A robot's turret must turn 180° either way and then be stopped within 2°. A fixed stop can't do that, so we want a loose lever that the turret's dog pushes aside against a buffer.

Datum: the lever's vertical pivot, a sleeve Ø39.96 with 40.5 mm of free height. The turret's axis is 362 mm away. The dog is a round post, Ø44, that travels on a 258 mm radius about that axis; its lower end is 5 mm above the lever's seat. Two buffers flank the line from pivot to turret axis. Their faces are parallel to that line, 40.1 mm to either side, and extend from 22 to 76 mm from the pivot.

At the drive's peak torque the dog presses with 51 kN, square to the lever's flank. Dust and spatter. We build 400 robots a year.

Each flank should meet its buffer flat, so that the whole pad works. I let the lever swing 20°. Both flanks are then tangent to a 40 mm circle round the pivot and lean 20° to the centre line, which makes a wedge with its rounded tip 109 mm out. The dog's centre passes 104 mm from the pivot, so it can't slip by, and it comes to rest 1.4° past the half turn.

The wedge is highly loaded. The dog bears about 93 mm out; at the worst section, 68 mm out and 35 mm deep, 51 kN gives some 140 MPa even if the buffer's support is ignored. Quenched and tempered 42CrMo4 carries that with a good margin.

The lever is milled all round from flat bar, 40 mm thick, which leaves it free under the sleeve's collar. The 40.1 mm bore turns easily on the sleeve, with 20 mm of steel round it.

The model, in CadQuery:

```python
"""Stop lever."""

import math
import cadquery as cq

STOP_R = 40
STOP_T = 40
STOP_SWING = 20
SLEEVE_D = 40
LEVER_TIP = STOP_R / math.sin(math.radians(STOP_SWING))  # at full swing a flank lies flat on its buffer
LEVER_OUTLINE = [(LEVER_TIP, 0), *[(-STOP_R, s * (LEVER_TIP + STOP_R) * math.tan(math.radians(STOP_SWING))) for s in (1, -1)]]
SEAT_D = SLEEVE_D + 0.1
LEAD_IN = 1

result = (
    cq.Workplane("XY")
    .polyline(LEVER_OUTLINE)
    .close()
    .extrude(STOP_T)
    .edges("|Z and >X")
    .fillet(4)
    .edges("|Z and <X")
    .fillet(STOP_R - 1)
    # pivot seat
    .faces(">Z")
    .workplane(origin=(0, 0, 0))
    .cskHole(SEAT_D, SEAT_D + LEAD_IN, 90)
)
```
